This plate carries every unit of a small classroom robot car, 500 a year. In mm from its middle, with y to the rear, 3 mm thick hangers with 10.3 mm necks pass through it at x ±51.5 and ±73.5, y -22, and a nut 4 mm long stands up to 0.7 mm above its underside inboard of each inner hanger; M3 screws hold a castor at (±15, 94.5 ±12), a driver board at any two of (±18.5, 7 ±18.5) and a controller board at (-19.1, -40.2) and (31.7, -83.4); sensors slide along y -103.5, up to 40 each side; a 77 x 41 cell tray is strapped down at (0, 53.5), an M6 switch sits at (-48.5, 91), and motor, sensor and battery leads pass through. A hand presses with 30 N at (0, 30), while the wheels stand at y -42.5 and the castor at y 107.5.

Everything the plate needs is an outline and through holes, so it is laser-cut from 3 mm MDF, without a tool. The hand's load bends it by 14.5 N x 77.5 mm = 1,124 N mm. Through two strap slots that is 5.5 MPa, about a quarter of what thin MDF bears.

The width of 150 mm puts the outer hangers flush in open edge notches. Their inner partners get closed slots, 10.2 x 3.2 mm, which the 10.3 mm necks wedge into. A 4.5 mm square notch beside each clears the nut.

Boards get slots 7.4 mm long, which forgive hole errors along their length. One front slot, 83.5 x 3.2 mm, lets the sensors slide. Leads have 8 mm holes and rectangular windows.

At 220 mm long, the plate has only 1.9 mm of MDF behind the rear castor holes. That edge is its most fragile place. Slanted slots, spare holes and cut corners complete the outline.

The model, in FreeCAD:

```python
"""Deck."""

import FreeCAD as App
import Part
from FreeCAD import Vector

SIDES = (-1, 1)  # front, rear
M3_CLEAR = 3.2
BOX_T = 19
DECK_W, DECK_L, DECK_T, DECK_CORNER, SLOT_PLAY = 150, 220, 3, 25, 0.2
TAB_Y = -22
TAB_W = 10
NUT_NOTCH = 4.5  # beside each inner hanger, where a nut stands above the plate's underside
BOX_X = DECK_W / 2 - DECK_T - BOX_T
FRONT_SLOT_Y, FRONT_SLOT_L, SHORT_SLOT_L = -103.5, 83.5, 7.4
SLANT_SLOT_AT, SLANT_SLOT_L = (59, -91.5), 26.5
CORNER_HOLE_AT, CORNER_HOLE_D = (65, 76), 4.5
LEAD_HOLE_AT, LEAD_HOLE_D = (37.5, 7), 8
SENSOR_WINDOW_AT, SENSOR_WINDOW = (29.5, -28.5), (10.5, 5)
POWER_WINDOW_Y, POWER_WINDOW = 53.5, (10, 14)
SPARE_HOLES, SPARE_SLOT = [(40.7, -65), (57.3, -65), (11.5, 69), (-11.5, 69)], (-13.3, 38.7)
CASTOR_Y = 94.5
CASTOR_HOLES = (30, 24)
HOLDER_Y = 53.5
HOLDER_W = 41
CELL_Y = 9.7
TIE_X = 26.5
SWITCH_AT = (-48.5, 91)
SWITCH_HOLE_D = 6.2


def shifted(points, by):
    return [(x + by[0], y + by[1]) for x, y in points]


def window(at, width, length):
    return Part.makeBox(width, length, DECK_T, Vector(at[0] - width / 2, at[1] - length / 2, 0))


def hole(at, diameter):
    return Part.makeCylinder(diameter / 2, DECK_T, Vector(at[0], at[1], 0))


def slot(at, length, turn=0):
    r = M3_CLEAR / 2
    h = length / 2 - r
    place = App.Placement(Vector(at[0], at[1], 0), App.Rotation(Vector(0, 0, 1), turn))
    corners = [(-h, -r), (h, -r), (h + r, 0), (h, r), (-h, r), (-h - r, 0)]
    p = [place.multVec(Vector(x, y, 0)) for x, y in corners]
    outline = Part.Wire([
        Part.LineSegment(p[0], p[1]).toShape(),
        Part.Arc(p[1], p[2], p[3]).toShape(),
        Part.LineSegment(p[3], p[4]).toShape(),
        Part.Arc(p[4], p[5], p[0]).toShape(),
    ])
    return Part.Face(outline).extrude(Vector(0, 0, DECK_T))


DRIVER_Y = 7
DRIVER_HOLE_PITCH = 37
SHIELD_AT = (-33.5, -91)
SHIELD_HOLES = [(14.4, 50.8), (65.2, 7.6), (13.2, 2.5), (65.2, 35.6)]  # the first two take screws

x, y, c = DECK_W / 2, DECK_L / 2, DECK_CORNER
plan = Part.makePolygon([
    Vector(-x + c, -y, 0), Vector(x - c, -y, 0), Vector(x, -y + c, 0), Vector(x, y - c, 0),
    Vector(x - c, y, 0), Vector(-x + c, y, 0), Vector(-x, y - c, 0), Vector(-x, -y + c, 0),
    Vector(-x + c, -y, 0),
])
deck = Part.Face(plan).extrude(Vector(0, 0, DECK_T))

# alike on both sides
paired = [
    window((BOX_X - DECK_T / 2, TAB_Y), DECK_T + SLOT_PLAY, TAB_W + SLOT_PLAY),
    window((DECK_W / 2 - DECK_T / 2, TAB_Y), DECK_T + SLOT_PLAY, TAB_W + SLOT_PLAY),
    window((BOX_X - DECK_T - NUT_NOTCH / 2, TAB_Y), NUT_NOTCH, NUT_NOTCH),
    slot(SLANT_SLOT_AT, SLANT_SLOT_L, 45),
    window(SENSOR_WINDOW_AT, *SENSOR_WINDOW),
    hole(LEAD_HOLE_AT, LEAD_HOLE_D),
]
for s in SIDES:
    paired.append(hole((CORNER_HOLE_AT[0], s * CORNER_HOLE_AT[1]), CORNER_HOLE_D))
    paired.append(slot((TIE_X, HOLDER_Y + s * (HOLDER_W + M3_CLEAR) / 2), SHORT_SLOT_L))
    paired.append(slot((DRIVER_HOLE_PITCH / 2, DRIVER_Y + s * DRIVER_HOLE_PITCH / 2), SHORT_SLOT_L))  # for the driver
deck = deck.cut(paired + [p.mirror(Vector(0, 0, 0), Vector(1, 0, 0)) for p in paired])

single = [slot((0, FRONT_SLOT_Y), FRONT_SLOT_L)]
single += [slot(at, SHORT_SLOT_L, turn) for at, turn in zip(shifted(SHIELD_HOLES, SHIELD_AT), (90, 0, 0, 90))]
single += [
    slot(SPARE_SLOT, SHORT_SLOT_L),
    window((SWITCH_AT[0], POWER_WINDOW_Y), *POWER_WINDOW),
    hole(SWITCH_AT, SWITCH_HOLE_D),
]
single += [
    hole((i * CASTOR_HOLES[0] / 2, CASTOR_Y + j * CASTOR_HOLES[1] / 2), M3_CLEAR)
    for i in (-1, 1) for j in (-1, 1)
]
single += [hole(at, M3_CLEAR) for at in SPARE_HOLES + [(0, HOLDER_Y + s * CELL_Y) for s in SIDES]]
deck = deck.cut(single)

result = deck.removeSplitter()
Part.show(result)
```
